An open plastic air duct in a robot vacuum leads from the dust bin to the blower. It needs a permanent, airtight top. Datum: robot coordinates, z up from the floor.
- The duct (ABS) has its rim at z 62. Outside it measures x −93.8 to 66.9 and y −60.8 to −17.2, with a round end at the front. The wall is 1.3 mm thick at the rim.
- The rear wall has a notch open to the top, y −58.2 to −21.8 at the rim. Air must pass only between z 45 and 57.5; a gasket lies on that wall's outer face all round the opening.
- The main board's underside is at z 65. Two screw bosses of the upper housing, 6 mm across, come lower: they end at z 63.8, at x −57, y −25 and at x 19, y −19.
- Inside pressure: down to 4,000 Pa below atmosphere.
- Never opened in service. 50,000 a year.

Because the duct is never opened, I weld the lid on, and so it is ABS like the duct. It is a flat 1.5 mm plate to the rim's outline, and its top at z 63.5 stays 1.5 mm under the board, but only 0.3 mm under the housing's two bosses. So the weld must bring the plate right down to the rim.

The long sides support it over 41 mm. At 4,000 Pa that gives 0.004 x 41² / 8 = 0.84 N mm per mm of length, or 2.2 MPa, and it sags about 0.2 mm. It needs no ribs.

A lip 1.2 mm thick and 1.2 mm deep runs just inside the duct's wall and centres the lid for welding. It is left out at the rear end, where a flange hangs down to z 57.5 instead. The flange fills the top of the notch and completes the frame for the gasket. That way the duct's opening can be an open notch, drawn straight up, and neither mould needs a slide.

If the plate lay flat on the rim, an ultrasonic weld would take only in patches and leak. So the plate's underside has a pointed ridge, 0.3 mm high and 0.6 mm wide, along the middle of the rim from one side of the notch round to the other. It melts in the weld. Unmelted, it would take up the whole 0.3 mm under the bosses. Spread over the 1.3 mm rim, its section of 0.09 mm² is a film of 0.07 mm, and 0.23 mm stays free.

The model, in CadQuery:

```python
"""Duct lid. Its flange fills the top of the notch at the duct's end."""

import cadquery as cq

DRAFT = 0.7
FAN = (-72, -39)
DUCT_TOP = 62
DUCT_HALF = 22
DUCT_END = 67.15
DUCT_WALL = 1.5
OUTLET = (-58, -22, 45, 57.5)
RIM_MIDDLE, RIDGE = 0.9, 0.3  # the inset of the middle of the duct's rim; the weld ridge's height, and half its width
FLAT = 0.5  # half the straight piece between the two bends at the front


def duct_prism(inset, height):
    """The duct's outline, moved in by the inset and extruded from the duct's top."""
    (x, y), r, end = FAN, DUCT_HALF - inset, DUCT_END - inset
    return (
        cq.Workplane("XY", origin=(0, 0, DUCT_TOP))
        .moveTo(end, y - r)
        .lineTo(x - FLAT, y - r)
        .tangentArcPoint((x - r, y - FLAT), relative=False)
        .lineTo(x - r, y + FLAT)
        .tangentArcPoint((x - FLAT, y + r), relative=False)
        .lineTo(end, y + r)
        .close()
        .extrude(height)
    )


def weld_ridge():
    """The runs and bends of a pointed ridge that melts in the weld."""
    (x, y), r, rear = FAN, DUCT_HALF - RIM_MIDDLE, DUCT_END - RIM_MIDDLE

    def section(plane, origin, middle):
        points = [(middle - RIDGE, DUCT_TOP), (middle, DUCT_TOP - RIDGE), (middle + RIDGE, DUCT_TOP)]
        return cq.Workplane(plane, origin=origin).polyline(points).close()

    bend = section("XZ", (0, 0, 0), r - FLAT).revolve(90, (0, 0, 0), (0, 1, 0))
    bends = [
        bend.rotate((0, 0, 0), (0, 0, 1), start).translate((x - FLAT, y + side * FLAT, 0))
        for side, start in ((1, 90), (-1, 180))
    ]
    sides = [
        section("YZ", (x - FLAT, 0, 0), y + side * r).extrude(rear + RIDGE - (x - FLAT))
        for side in (-1, 1)
    ]
    ends = [
        section("XZ", (0, y, 0), middle).extrude(half, both=True)
        for middle, half in ((x - r, FLAT), (rear, r + RIDGE))
    ]
    return [*bends, *sides, *ends]


y0, y1, _, lintel = OUTLET

lip = (
    duct_prism(DUCT_WALL + 0.15, -1.2)
    .cut(duct_prism(DUCT_WALL + 1.35, -1.2))
    .cut(
        cq.Workplane("XY")
        .box(6, y1 - y0 + 10, 2, centered=False)
        .translate((DUCT_END - 6, y0 - 4, DUCT_TOP - 2))
    )
)

flange = (
    cq.Workplane("YX", origin=(DUCT_END - (1.7 + 0.25) / 2, (y0 + y1) / 2, DUCT_TOP))
    .rect(y1 - y0 + 2 * 0.15, 1.7 - 0.25)
    .extrude(DUCT_TOP - lintel, taper=DRAFT)
)

lid = duct_prism(0.25, DUCT_WALL).union(lip).union(flange)
for piece in weld_ridge():  # at the notch it runs into the flange
    lid = lid.union(piece)

result = lid
```
